When the robot backs onto its charging station, an 8 mm spring plunger must meet this contact and pass 15 A, landing within 20 mm sideways and 6 mm up or down of the contact's centre. The contact sits in a nylon block 18 mm thick, flush with its outer face, where it may take up to 60 x 28 mm; at the inner face the charging lead ends in an M5 cable lug with a tongue 10 mm wide and 1 mm thick, under which the nylon is cut back 1.5 mm. The screws that hold the contact have washers 15 mm across, and it is bedded in non-setting sealant. It lives outdoors in rain and grit, the lug's joint must not loosen as the nylon creeps, and 60 are needed a year.

Brass carries the current, doesn't rust and mills easily, so each contact is cut from flat bar and tumbled.

The outer pad is 55 x 24 mm. With the plunger's 4 mm radius taken off, that leaves 23.5 mm sideways and 8 mm in height, more than the station's scatter. The pad is 10 mm thick.

Behind it a rib of 40 x 10 mm runs 8 mm further and ends flush with the block's inner face, so it stands 1.5 mm proud of the nylon under the lug. The lug is therefore clamped brass to copper, with no nylon under pressure to creep.

Three M5 threads enter the rib's end, 15 mm apart: the middle one for the lug, the outer two to draw the contact into the block. Their washers reach past the rib onto the nylon; a screw's head alone is narrower than the rib and would hold nothing. The threads are 12.5 mm deep, and the drill's point stops about 1.8 mm short of the outer face, so water finds no way through them. The sealant shuts the gap round the contact.

The model, in FreeCAD:

```python
"""Charge contact, laid on its back: x sideways, y up on the robot, z = 0 where pad and rib meet; the outer face is at z = 10."""

import FreeCAD as App
import Part
from FreeCAD import Vector

PITCH = {3: 0.5, 4: 0.7, 5: 0.8, 6: 1.0, 8: 1.25, 10: 1.5, 12: 1.75}
CORE = {3: 2.5, 4: 3.3, 5: 4.2, 6: 5.0, 8: 6.8, 10: 8.5, 12: 10.2}
CHARGE_SIZE = (268, 60, 6)
CHARGE_PLUG = (228, 36, 12)
CONTACT_SIZE = (55, 24, 10)
CONTACT_SCREW = 15
CONTACT_RIB = (40, 10, CHARGE_PLUG[2] + CHARGE_SIZE[2] - CONTACT_SIZE[2])  # passes right through the block, so that lug and screws bear on brass


def plate(size, r, z):
    """A block centred on the z axis, standing on z, with its upright edges rounded."""
    length, width, thickness = size
    block = Part.makeBox(length, width, thickness, Vector(-length / 2, -width / 2, z))
    upright = [e for e in block.Edges if e.BoundBox.ZLength > thickness / 2]
    return block.makeFillet(r, upright)


def drill(shape, d, points, depth):
    """Holes that go up from the points."""
    return shape.cut([Part.makeCylinder(d / 2, depth, p) for p in points])


def tap(shape, d, points, depth):
    """Blind metric threads, drilled three pitches deeper."""
    shape = drill(shape, d, points, depth)
    return drill(shape, CORE[d], points, depth + 3 * PITCH[d])


def make_charge_contact():
    part = plate(CONTACT_SIZE, 2, 0)
    part = part.fuse(plate(CONTACT_RIB, 4, -CONTACT_RIB[2])).removeSplitter()
    points = [Vector(k * CONTACT_SCREW, 0, -CONTACT_RIB[2]) for k in (-1, 0, 1)]
    return tap(part, 5, points, 12.5)  # the lug in the middle, the fixing screws beside it


result = make_charge_contact()
Part.show(result)
```
